- Handle of a folding bicycle tool. It carries a pivot at each end, A and B, 58 mm apart, and stops the folded tools.
- Datum: midway between the pivots, in the plane of the near washers. The far washers lie 6.0 mm out at B and 8.0 mm at A. All are 14 mm across.
- Pivot pins: 6.9 mm across, with two flats 6.3 mm apart, parallel to the handle. They mustn't turn.
- Folded shanks lie along the handle and reach past its middle, inner edges 3.55 mm from the pivot line, B's above and A's below. Their centres are about 3 mm out on the near side, 8.1 and 12.1 mm on the far side.
- Far side, below: a 10 mm sleeve instead, its axis 11.6 mm out and 7 mm below the line.
- Bending across the flat: 15 N m at A, 10 N m at B.
- Rain and sweat; 25 g at most; 50,000 a year.

The washer planes fix the thickness: 6 mm, plus a 2 mm boss on the far face at A. A height of 16 mm seats a 14 mm washer on the flat left inside the draft and edge radius. With the draft and rounded edges taken off, the bar then sees 15,000/93 = about 160 MPa, and B's hole about 185 MPa. 6061-T6 yields near 240 MPa and keeps the piece at about 20 g.

The stops are a lug on each face, reaching 8 mm out, enough to pass the outermost shank's centre. At the root they stand 3.4 mm either side of the pivot line, just inside the shanks. The far lug is cut back 1.8 mm below for the sleeve.

Milled from solid, most of the block would be chips, so it is drop forged. The parting is in the middle plane, the lugs lie along the stroke, draft is 3 degrees and the lug roots have 1.2 mm fillets. The holes are drilled 6.3 mm and broached to 7 mm with flats 6.4 mm apart, which key the pins. Black anodising protects it.

CAD program (FreeCAD, mm):

```python
"""Spine, the tool's handle. The origin is in its middle plane, 3 mm out from the brief's datum; +y points to the far side, and A is at -x."""

import FreeCAD as App
import Part
from FreeCAD import Vector
import math

PIVOT_SPAN = 58
SPINE_H, SPINE_T = 16, 6
PIVOT_HOLE, PIVOT_FLATS, HOLE_CHAMFER = 7, 6.4, 0.2  # broached with two flats, which keep the pin from turning
PILOT_D = 6.3  # drilled for the broach
BOSS_D, BOSS_EDGE_R = 14.2, 0.4  # on the far face at A: it keeps the folded sleeve off the spine and lengthens the pin's seat
DRAFT = 3  # the rim leans from its middle, for the forging dies
EDGE_R = 0.7
LUG_W, LUG_H, LUG_OUT = 9, 6.8, 8  # width and height at the root, and reach from the face
LUG_FLANK_R, LUG_SUNK, LUG_ROOT_R = 6, 0.3, 1.2
LUG_BEVEL, LUG_TIP_R = 1, 0.5  # along the flanks' edges, and round the eight-sided tip
LUG_RELIEF = 1.8  # under the far lug, where the sleeve lies when folded
UNDERSIZE = 0.04
KEY_LENGTH = {3: 38, 4: 35.5, 5: 37, 6: 37.5}  # size across flats to ISO 2936: length from pivot to tip
ROD_D = 4.5
WASHER_T = 0.6
OUTER_WASHER_T = 1.5
FACE = SPINE_T / 2
WIRE_AF = {af: af - UNDERSIZE for af in KEY_LENGTH}
END_A, END_B = -PIVOT_SPAN / 2, PIVOT_SPAN / 2
STACK = 2 * OUTER_WASHER_T + 3 * WASHER_T + SPINE_T + WIRE_AF[3] + WIRE_AF[4] + WIRE_AF[5]
BOSS_H = STACK - (2 * OUTER_WASHER_T + 2 * WASHER_T + SPINE_T + ROD_D + WIRE_AF[6])
LEAN = math.tan(math.radians(DRAFT))


def polygon_face(points):
    return Part.Face(Part.makePolygon(points + points[:1]))


def two_flats(diameter, flats):
    """The section of the holes that the pins are keyed in."""
    r, z = diameter / 2, flats / 2
    x = math.sqrt(r**2 - z**2)
    a, b, c, d = Vector(-x, 0, z), Vector(x, 0, z), Vector(x, 0, -z), Vector(-x, 0, -z)
    return Part.Face(Part.Wire([
        Part.LineSegment(a, b).toShape(),
        Part.Arc(b, Vector(r, 0, 0), c).toShape(),
        Part.LineSegment(c, d).toShape(),
        Part.Arc(d, Vector(-r, 0, 0), a).toShape(),
    ]))


def stop_lug(relief=0):
    """Points along +y. Its curved flanks start just inside the spine; relief thins it from below."""
    base, tip = FACE - LUG_SUNK, FACE + LUG_OUT
    tip_x = LUG_W / 2 - (tip - base) * LEAN
    outline = [
        (-SPINE_H, 0), (SPINE_H, 0), (SPINE_H, base), (LUG_W / 2, base),
        (tip_x, tip), (-tip_x, tip), (-LUG_W / 2, base), (-SPINE_H, base),
    ]
    lug = polygon_face([Vector(x, y, -LUG_H) for x, y in outline]).extrude(Vector(0, 0, 2 * LUG_H))
    corners = []
    for edge in lug.Edges:
        mid = edge.CenterOfMass
        if abs(mid.x) < LUG_W and abs(mid.y - base) < 0.1 and abs(mid.z) < 1:
            corners.append(edge)
    lug = lug.makeFillet(LUG_FLANK_R, corners)

    # the two stop faces, with draft
    near, far = -FACE, 2 * tip
    section = [
        (near, relief - LUG_H / 2 + (near - FACE) * LEAN),
        (far, relief - LUG_H / 2 + (far - FACE) * LEAN),
        (far, LUG_H / 2 - (far - FACE) * LEAN),
        (near, LUG_H / 2 - (near - FACE) * LEAN),
    ]
    stops = polygon_face([Vector(-2 * SPINE_H, y, z) for y, z in section]).extrude(Vector(4 * SPINE_H, 0, 0))
    lug = lug.common(stops)

    # the flanks' edges lie on the stop faces, well away from the lug's mid-height
    flank_edges = []
    for edge in lug.Edges:
        mid = edge.CenterOfMass
        if base - 0.1 < mid.y < tip - 0.1 and abs(mid.z - relief / 2) > 1:
            flank_edges.append(edge)
    lug = lug.makeChamfer(LUG_BEVEL, flank_edges)
    tip_face = max(lug.Faces, key=lambda face: face.CenterOfMass.y)
    return lug.makeFillet(LUG_TIP_R, tip_face.Edges)


def spine_forging():
    """Parted at y = 0."""
    rim, edge_z = SPINE_H / 2, SPINE_H / 2 - FACE * LEAN
    bar = polygon_face([
        Vector(END_A, y, z)
        for y, z in ((-FACE, -edge_z), (-FACE, edge_z), (0, rim), (FACE, edge_z), (FACE, -edge_z), (0, -rim))
    ]).extrude(Vector(PIVOT_SPAN, 0, 0))
    for x, turn in ((END_A, -1), (END_B, 1)):
        half_section = polygon_face([
            Vector(x, y, z)
            for y, z in ((-FACE, 0), (-FACE, edge_z), (0, rim), (FACE, edge_z), (FACE, 0))
        ])
        bar = bar.fuse(half_section.revolve(Vector(x, 0, 0), Vector(0, turn, 0), 180))
    bar = bar.removeSplitter()
    bar = bar.makeFillet(EDGE_R, [edge for edge in bar.Edges if abs(edge.CenterOfMass.y) > FACE - 0.01])

    near_lug = stop_lug().rotated(Vector(0, 0, 0), Vector(0, 0, 1), 180)
    forging = bar.fuse(near_lug).fuse(stop_lug(LUG_RELIEF))
    # the lugs' outlines are the only inner wires
    roots = [
        edge
        for face in forging.Faces
        for wire in face.Wires
        if not wire.isSame(face.OuterWire)
        for edge in wire.Edges
    ]
    forging = forging.makeFillet(LUG_ROOT_R, roots)

    boss = Part.makeCone(BOSS_D / 2, BOSS_D / 2 - BOSS_H * LEAN, BOSS_H, Vector(END_A, FACE, 0), Vector(0, 1, 0))
    boss = boss.makeFillet(BOSS_EDGE_R, [max(boss.Edges, key=lambda edge: edge.CenterOfMass.y)])
    return forging.fuse(boss)


spine, hole = spine_forging(), two_flats(PIVOT_HOLE, PIVOT_FLATS)
mouth_r = PIVOT_HOLE / 2 + HOLE_CHAMFER
for x, far in ((END_A, FACE + BOSS_H), (END_B, FACE)):
    for y, inward in ((far, -1), (-FACE, 1)):
        # 90 degree countersink, down to the pilot's diameter
        countersink = Part.makeCone(
            mouth_r, PILOT_D / 2, mouth_r - PILOT_D / 2, Vector(x, y, 0), Vector(0, inward, 0)
        )
        spine = spine.cut(countersink)
    spine = spine.cut(hole.translated(Vector(x, -SPINE_T, 0)).extrude(Vector(0, 2 * SPINE_T, 0)))

result = spine
Part.show(result)
```
